A plain plastic roller holds up the upper run of a rubber track, and this fixed spindle carries it. Distances s run outward from a hull wall 8 mm thick, which has an 11 mm hole. A frame plate with a 20.3 mm hole lies on the wall from s = 0 to 8. The roller is 83 mm long with a 20.2 mm bore and needs 84 mm of room, from s = 24 to 108; a loose 5 mm collar with a 20.5 mm bore follows it. An outer plate with an 11 mm hole must be held firmly at s = 113. The roller bears about 20 N of belt and turns at some 140 rpm, in grit. The product uses two, so 40 a year.

With 20 N on it, the roller asks little of the spindle. What matters is that both plates are held hard while the roller stays free, and the lengths see to that.

It is turned from C45 bar. The inner end is 19.98 mm across and enters the frame plate's hole. It stops 0.5 mm short of the hull wall, so a screw from inside the hull pulls the 28 mm shoulder tight on the frame plate. That shoulder runs from s = 8 to 24 and also positions the roller.

From there the journal is 19.98 mm again, with 0.22 mm of play in the roller. It ends exactly at s = 113, so the outer plate is clamped on steel, and the roller keeps 0.5 mm at each end. Both ends have an M10 thread 25 mm deep.

The part in FreeCAD (millimetres):

```python
"""Carrier axle. The outer plate is clamped on its end, and the roller keeps its end play. z is the distance from the machine's middle: s + 229."""

import math
import FreeCAD as App
import Part
from FreeCAD import Vector

PITCH = {3: 0.5, 4: 0.7, 5: 0.8, 6: 1, 8: 1.25, 10: 1.5, 12: 1.5, 16: 1.5, 20: 1.5, 22: 1}
TAP_DRILL = {4: 3.3, 5: 4.2, 6: 5, 8: 6.8, 10: 8.5, 12: 10.5}
FIT = 0.02  # play of a shaft in a hub or a standing bearing ring
HULL_X = 229
TRACK_X = 295
B6204 = (20, 47, 14)
AXLE_THREAD = 25
INNER_T = 8
OUTER_X = 342
FRAME_X = HULL_X + INNER_T
ROLLER_HALF = 42


def toward(a, b, distance):
    """The point at a distance from a, on the way to b."""
    return a + (b - a) * (distance / (b - a).Length)


def half_section(*corners):
    """The half section of a turned piece, in the XZ plane: (diameter, z), or (diameter, z, chamfer)."""
    points, plain = [], [Vector(c[0] / 2, 0, c[1]) for c in corners]
    for k, c in enumerate(corners):
        points += [toward(plain[k], plain[n % len(plain)], c[2]) for n in (k - 1, k + 1)] if len(c) > 2 else [plain[k]]
    return Part.Face(Part.makePolygon(points + points[:1]))


def drill_depth(d, depth):
    """Full-diameter depth of the tap drill under a thread."""
    return depth + math.ceil(3 * PITCH[d])


def tapped(d, depth, z=0, way=-1, deep=None):
    """Corners of a blind tapped hole from its mouth at z to the drill's point."""
    core, deep = TAP_DRILL[d], deep or drill_depth(d, depth)
    return [(d, z), (d, z + way * depth), (core, z + way * depth), (core, z + way * deep), (0, z + way * (deep + core / 2 / math.tan(math.radians(59))))]


shoulder = TRACK_X - ROLLER_HALF
end = OUTER_X

d, start = B6204[0] - FIT, HULL_X + 0.5
profile = half_section(*tapped(10, AXLE_THREAD, start, 1)[::-1], (d, start, 0.5), (d, FRAME_X), (28, FRAME_X, 0.3), (28, shoulder, 0.3), (d, shoulder), (d, end, 1), *tapped(10, AXLE_THREAD, end))
axle = profile.revolve(Vector(0, 0, 0), Vector(0, 0, 1), 360)

result = axle
Part.show(result)
```
